- Guides the sliding tube of a music stand inside the fixed one, and keeps it from being pulled out. Two face each other on each stand: 40,000 a year.
- Datum: the sliding tube's lower end. This tube is 25.14 mm outside with a 1.2 mm wall, and has two 6 mm holes on opposite sides, 25 mm up.
- The fixed tube has a 28 mm bore.
- At full height the shells' upper ends strike a shoulder with a 25.35 mm bore, and the tube must still be guided over at least 45 mm.
- A push on the raised desk presses the lower end sideways with about 80 N.
- It runs dry, and is put on by hand just before the tube goes in.

Painted steel should not run on steel here, so the gap between the tubes is filled with nylon, which slides dry. The inside radius is that of the painted tube, 12.57 mm. The outside is 27.5 mm across, 0.5 mm less than the bore. That leaves a wall of just under 1.2 mm.

The shell is 50 mm long, so the tube stays guided over that length when its upper end meets the shoulder. It overlaps the shoulder by about 1 mm along its arc, except at the collar's slit.

A peg of 5.7 mm enters the tube's hole and carries the pull at the stop. The bore then keeps the peg from coming out, so no glue or screw is needed. Each shell is 23 mm wide, less than half a circle, and so leaves a simple two-part mould that opens along the peg. The lower outside edge is chamfered 0.5 x 2 mm to lead it into the fixed tube.

CAD program (FreeCAD, mm):

```python
"""Guide shell. The origin is on the sliding tube's axis, 25 mm above its lower end."""

import FreeCAD as App
import Part
from FreeCAD import Vector

COAT = 0.07  # powder, on each face
SHELL_PLAY = 0.5
LOWER_D = 30
LOWER_WALL = 1
MIDDLE_D = 25
SHELL_L = 50
SHELL_W = 23
PEG_D = 5.7
PEG_L = 2
SHELL_R = MIDDLE_D / 2 + COAT
OUTER_R = (LOWER_D - SHELL_PLAY) / 2 - LOWER_WALL

lead_in = Part.makeCone(OUTER_R - 0.5, OUTER_R, 2, Vector(0, 0, -SHELL_L / 2))
outer = Part.makeCylinder(OUTER_R, SHELL_L - 2, Vector(0, 0, -SHELL_L / 2 + 2))
bore = Part.makeCylinder(SHELL_R, SHELL_L, Vector(0, 0, -SHELL_L / 2))

# half a turn puts the seams on the side that is cut away
tube = outer.fuse(lead_in).cut(bore).rotated(Vector(0, 0, 0), Vector(0, 0, 1), 180)
shell = tube.common(
    Part.makeBox(LOWER_D, SHELL_W, SHELL_L, Vector(0, -SHELL_W / 2, -SHELL_L / 2))
)

peg = Part.makeCylinder(
    PEG_D / 2, PEG_L + 0.5, Vector(MIDDLE_D / 2 - PEG_L, 0, 0), Vector(1, 0, 0)
)

result = shell.fuse(peg).removeSplitter()
Part.show(result)
```
